- Holds one motor and one rotor shaft of a toy quadcopter at the right distance for their gears.
- Datum: the rotor's axis; x points outboard, z is height above the floor.
- Motor: 8.5 mm can, 20 mm long, axis at x -13, top face at z 57.5. Leads leave its lower end. It loses about 1 W and must come out for repair.
- Gears: a wheel 21.7 mm across at z 58.9 to 60.9, put in from outboard, and a 5.8 mm pinion up to z 62. The 13 mm centres may close by 0.19 mm at most.
- Shaft: two bronze bushes, 4 mm outside and 3 long, starting at z 61.3 and ending at z 71.7.
- Shells part at z 57; a 1.7 mm screw passes at x -22.
- Lower shell: a collar round the motor's axis, 12.7 mm inside, with two notches 1.4 mm deep from z 57: one 4.7 mm wide toward the screw, one 2.1 mm wide toward the rotor.
- Propeller hub begins at z 72.1.
- Load: 0.6 N of lift, 1.8 mN m at the motor.
- 400,000 a year.

With only 0.19 mm to spare on the centres, both axes belong in one piece. It is injection moulded in nylon, which stands the motor's warmth and can spring.

The motor slides up into a 12.4 mm tube to a shoulder. Three ribs 0.8 mm wide hold it. The one toward the wheel lies on the can's radius and sets the centres; the other two stand 0.1 mm into the can and press it there. Slots let the tube spring and the leads pass. A finger hooks 0.6 mm under the can, and a window in the cap above admits a pin to push the motor out.

A bridge joins the tube to the bearing post, whose bush seats are 3.96 mm for a press fit. The cap above the tube is cut open from z 58.4 to 62.3, where the wheel reaches the pinion. The crown round the post is cored to keep its walls thin.

A flat tail, 1.4 mm thick, takes the screw between the shells. With a key on the opposite side it stops the carrier turning.

CAD program (CadQuery, mm):

```python
"""Motor carrier."""

import math
import cadquery as cq

SEAM = 57  # height of the parting between the shells
WALL = 1.0
DRAFT, SHUT_OFF = 1.0, 3  # of the walls, and of the faces where the mould's halves meet
TAIL_SCREW = -22  # the carrier's screw
CLEAR = 1.9
MODULE = 0.4
PINION_TEETH = 12
GEAR_TEETH = 53
CENTRES = MODULE * (PINION_TEETH + GEAR_TEETH) / 2
MOTOR_D = 8.5
MOTOR_L = 20
MOTOR_FACE = 57.5
HUB_TOP = 61.3
SHAFT_D = 2
TIGHT = 0.04
BUSH_D = 4
BUSH_L = 3
BUSH_PROUD = 0.2
TUBE_D, TUBE_FOOT, TUBE_TOP, TUBE_SEAT, TUBE_BORE = 12.4, 35, 58.4, 46.5, 8.6
SEAT_RIB_W, SEAT_RIB_ANGLE, SEAT_PRESS = 0.8, 105, 0.1  # two ribs spring the slotted tube open by more than the nylon swells, and bed the can on a third
TUBE_SLOT, FRONT_SLOTS, WIRE_SLOTS, WIRE_SLOT_TOP = 1.8, (38, -38), (130, -130), 55.4
CAP_D, CAP_BORE, CAP_TOP, CAP_WINDOW, CAP_SILL = 9.4, 6.6, 67.5, 2.6, 64.6
BRIDGE_W, BRIDGE_FOOT, GEAR_GAP, GEAR_GAP_X = 7.6, 64.5, 62.3, -11.2
CROWN_D, CROWN_TOP, POST_D = 10.3, 71.5, 6.2
TAIL_W = 4.6
TAIL_T = 1.4
KEY_W = 2
KEY_OUT = 1.8
HOOK_W, HOOK_GRIP, HOOK_TOP = 1.4, 0.6, MOTOR_FACE - MOTOR_L - 0.3  # the catch under the motor
HOOK_PAD, HOOK_PRESS = 2.4, 0.25  # above the catch the finger's pad is drawn into the can: it springs, so it grips warm or cold


def pillar(x, y, d, z0, z1, draft=DRAFT):
    """Round, d across at z0, and narrowing toward z1 by the draft (widening, if that is negative)."""
    h, foot = abs(z1 - z0), cq.Vector(x, y, min(z0, z1))
    if not draft:
        return cq.Solid.makeCylinder(d / 2, h, foot)
    r0, r1 = d / 2, d / 2 - h * math.tan(math.radians(draft))
    return cq.Solid.makeCone(r0, r1, h, foot) if z1 > z0 else cq.Solid.makeCone(r1, r0, h, foot)


def slab(x0, x1, y0, y1, z0, z1, draft=DRAFT):
    """Square, with these sides at z0, and narrowing toward z1 in the same way."""
    if draft < 0:  # drawn from the wide end
        lean = abs(z1 - z0) * math.tan(math.radians(-draft))
        x0, x1, y0, y1 = x0 - lean, x1 + lean, y0 - lean, y1 + lean
        z0, z1, draft = z1, z0, -draft
    base = cq.Plane(((x0 + x1) / 2, (y0 + y1) / 2, z0), (1, 0, 0), (0, 0, z1 - z0))
    return cq.Workplane(base).rect(x1 - x0, y1 - y0).extrude(abs(z1 - z0), taper=draft)


def about_motor(part, angle):
    """Turned by the angle, and set on the motor's axis."""
    return part.rotate((0, 0, 0), (0, 0, 1), angle).translate((-CENTRES, 0, 0))


def hook_shadow():
    """The way of the steel that forms the hook's top. It ends as the cap's third window, where a 1 mm pin goes down beside the pinion to push the motor out."""
    blade = slab(-CENTRES - TUBE_D, -CENTRES - MOTOR_D / 2 + HOOK_GRIP + 0.1, -HOOK_W / 2 - 0.1, HOOK_W / 2 + 0.1, HOOK_TOP, CAP_TOP, -SHUT_OFF)
    return blade.intersect(cq.Workplane(obj=pillar(-CENTRES, 0, MOTOR_D + 1.4, HOOK_TOP, CAP_TOP, -0.6)))


x = -CENTRES
coring = (  # keeps the crown's wall thin
    cq.Workplane(obj=pillar(0, 0, CROWN_D - 2 * WALL, BRIDGE_FOOT, CROWN_TOP - 1.8))
    .cut(pillar(0, 0, POST_D, BRIDGE_FOOT, CROWN_TOP, -0.6).rotate(cq.Vector(0, 0, 0), cq.Vector(0, 0, 1), 180))
    .cut(slab(-CROWN_D, 0, -0.6, 0.6, BRIDGE_FOOT, CROWN_TOP, -DRAFT))
)

carrier = (
    cq.Workplane(obj=pillar(x, 0, TUBE_D, TUBE_TOP, TUBE_FOOT, 0.6))
    .edges("<Z").fillet(0.6)
    .union(pillar(x, 0, CAP_D, TUBE_TOP, CAP_TOP))
    .union(slab(x, 0, -BRIDGE_W / 2, BRIDGE_W / 2, BRIDGE_FOOT, CAP_TOP))
    .faces(">Z").edges().fillet(0.6)
    .union(pillar(0, 0, CROWN_D, BRIDGE_FOOT, CROWN_TOP))
    .union(pillar(0, 0, POST_D, BRIDGE_FOOT, HUB_TOP + BUSH_PROUD))
    .edges(">Z").fillet(1.3)
    .cut(coring)
    .union(slab(x + CAP_D / 2 - 1, -POST_D / 2 + 0.6, -0.6, 0.6, BRIDGE_FOOT, GEAR_GAP))  # rib under the bridge
)

tail = (  # the tail is clamped between the shells' bosses
    cq.Workplane("XY", origin=(0, 0, SEAM - TAIL_T))
    .pushPoints([((TAIL_SCREW + x) / 2, 0)]).slot2D(x - TAIL_SCREW + TAIL_W, TAIL_W)
    .pushPoints([(TAIL_SCREW, 0)]).circle(CLEAR / 2)
    .extrude(TAIL_T)
)
carrier = carrier.union(tail)
carrier = carrier.union(slab(x, x + TUBE_D / 2 + KEY_OUT, -KEY_W / 2, KEY_W / 2, SEAM - TAIL_T, TUBE_TOP, 0))  # key

# seat of an 8520 coreless motor: a push fit on three straight ribs, up to a shoulder; the rib toward the wheel sets the gears' centres
carrier = carrier.cut(pillar(x, 0, TUBE_BORE, MOTOR_FACE, TUBE_SEAT - 1, -0.6))
for angle, press in ((0, 0), (SEAT_RIB_ANGLE, SEAT_PRESS), (-SEAT_RIB_ANGLE, SEAT_PRESS)):
    rib = slab(MOTOR_D / 2 - press, TUBE_D / 2 - WALL, -SEAT_RIB_W / 2, SEAT_RIB_W / 2, MOTOR_FACE, TUBE_SEAT - 1, 0)
    carrier = carrier.union(about_motor(rib, angle))
carrier = (
    carrier
    .cut(pillar(x, 0, MOTOR_D + 1, TUBE_FOOT, TUBE_SEAT - 0.6, 0.6))
    .cut(pillar(x, 0, MOTOR_D + 0.7, TUBE_SEAT - 0.6, TUBE_SEAT + 0.3, 33))
    .cut(pillar(x, 0, CAP_BORE, MOTOR_FACE, CAP_TOP - WALL, 0.6))
)
for angles, top in ((FRONT_SLOTS, TUBE_SEAT - 0.6), (WIRE_SLOTS, WIRE_SLOT_TOP)):
    for angle in angles:
        slot = slab(2, TUBE_D, -TUBE_SLOT / 2, TUBE_SLOT / 2, top, TUBE_FOOT, -DRAFT)
        carrier = carrier.cut(about_motor(slot, angle))
for angle in (90, 270):
    window = slab(CAP_BORE / 2 - 0.4, CAP_D, -CAP_WINDOW / 2, CAP_WINDOW / 2, CAP_SILL, CAP_TOP, -DRAFT)
    carrier = carrier.cut(about_motor(window, angle))
carrier = carrier.cut(hook_shadow())

side = x - MOTOR_D / 2  # the inboard finger springs aside for the motor, catches under it and presses on its side
finger = (
    cq.Workplane("XZ")
    .polyline([
        (side - 0.9, TUBE_FOOT), (side - 0.45, TUBE_FOOT), (side + HOOK_GRIP, HOOK_TOP - 0.5), (side + HOOK_GRIP, HOOK_TOP), (side + HOOK_PRESS, HOOK_TOP),
        (side + HOOK_PRESS, HOOK_TOP + HOOK_PAD), (side - 0.9, HOOK_TOP + HOOK_PAD + 1),
    ])
    .close()
    .extrude(HOOK_W / 2, both=True)
)
carrier = carrier.union(finger)
carrier = carrier.cut(slab(GEAR_GAP_X, -POST_D, -CAP_D, CAP_D, TUBE_TOP, GEAR_GAP, 0))  # the wheel reaches the pinion here

# seats of two sintered bushes 2 x 4 x 3
carrier = (
    carrier
    .cut(pillar(0, 0, BUSH_D - TIGHT, HUB_TOP, HUB_TOP + BUSH_L, 0))
    .cut(pillar(0, 0, SHAFT_D + 1, HUB_TOP, CROWN_TOP))
    .cut(pillar(0, 0, BUSH_D - TIGHT, CROWN_TOP, CROWN_TOP + BUSH_PROUD - BUSH_L, 0))
    .cut(pillar(0, 0, BUSH_D + 0.5, CROWN_TOP, CROWN_TOP - 0.3, 45))
    .cut(pillar(0, 0, BUSH_D + 0.5, HUB_TOP + BUSH_PROUD, HUB_TOP + BUSH_PROUD + 0.3, 45))
)

result = carrier
```
